We need a removable cover for the rear of a gear motor on a fire monitor that is hosed down and left outdoors. Distances in mm from the shoulder on which the cover's rim seats.
- The motor's head has a land of 53.9 up to 6, with an O-ring (51 × 2) in a groove from 1.5 to 4.3, then a male M52 × 1 thread from 8 to 16. Its shoulder is 58 across.
- The motor is 42 across and reaches 71 in; its terminals end at 77.
- Two cores run beside it and loop round behind the terminals as far as 88.
- A fitter must be able to tighten it without marking its sides.
- IP67.
- A longer and a shorter motor share it: 600 a year.

One closed end and one threaded end, with no joint besides the sealed one: the can is drilled and bored from 6061 bar, 58 across to match the shoulder. At this number no deep-drawing tool is needed.

Behind the thread the bore is 51, which is also the thread's core, and leaves a wall of 3.5. The M52 × 1 thread runs to 19 deep, 3 more than the head's. In front of it a smooth bore of 54 squeezes the O-ring, with a lead-in at the rim. The ring stands 55 across in its groove (51 + 2 × 2), so the lead-in opens to 55.4 at the rim and runs 1.5 deep, to where the ring's groove begins. One that opened to 54.8 would be 0.2 too narrow, and the rim's edge could catch and cut the ring as the can is screwed on. Thread and seal bore are made in one chucking, so they run true to each other.

Inside it is 95 deep, 7 beyond the looped cores, with a 4 mm floor. A slot 24 × 2.5 mm in the end takes a flat bar to screw it home. Two shallow grooves run round the outside.

The part in build123d (millimetres):

```python
"""Motor can."""

from build123d import *

CAN_D, CAN_L, CAN_SEAL_D, CAN_THREAD = 58, 99, 54, 52  # M52 x 1
CAN_SLOT_L, CAN_SLOT_W, CAN_SLOT_DEEP = 24, 2.5, 1.5  # in its end, to screw it home by
CAN_LEAD_D, CAN_LEAD_L = 55.4, 1.5  # the lead-in opens wider than the O-ring, which stands 55 across, and ends where its groove begins
CAN_OUT = [(CAN_D - 3, -CAN_L), (CAN_D, 1.5 - CAN_L), (CAN_D, -0.5), (CAN_D - 1, 0)]
CAN_IN = [(CAN_THREAD - 1, 4 - CAN_L), (CAN_THREAD - 1, -19), (CAN_THREAD, -19), (CAN_THREAD, -6.5), (CAN_SEAL_D, -6.5), (CAN_SEAL_D, -CAN_LEAD_L), (CAN_LEAD_D, 0)]
CAN_SEAMS = [(CAN_D - 0.8, z, z + 1.1) for z in (-9, 5 - CAN_L)]


def half_section(outside, inside=None):
    """Half of a turned piece's section, from outlines of (diameter, z)."""
    inside = inside or [(0, outside[0][1]), (0, outside[-1][1])]
    with BuildSketch(Plane.XZ) as section:
        Polygon(*[(d / 2, z) for d, z in outside + inside[::-1]], align=None)
    return section.sketch


def groove_section(groove, lip):
    """A square groove from its floor to the diameter lip."""
    floor, start, end = groove
    return half_section([(max(floor, lip), start), (max(floor, lip), end)], [(min(floor, lip), start), (min(floor, lip), end)])


with BuildPart() as can:
    revolve(half_section(CAN_OUT), Axis.Z)
    revolve(half_section(CAN_IN), Axis.Z, mode=Mode.SUBTRACT)
    for seam in CAN_SEAMS:
        revolve(groove_section(seam, CAN_D + 2), Axis.Z, mode=Mode.SUBTRACT)
    with BuildSketch(Plane.XY.offset(-CAN_L)):
        SlotOverall(CAN_SLOT_L, CAN_SLOT_W)
    extrude(amount=CAN_SLOT_DEEP, mode=Mode.SUBTRACT)

result = can.part
```
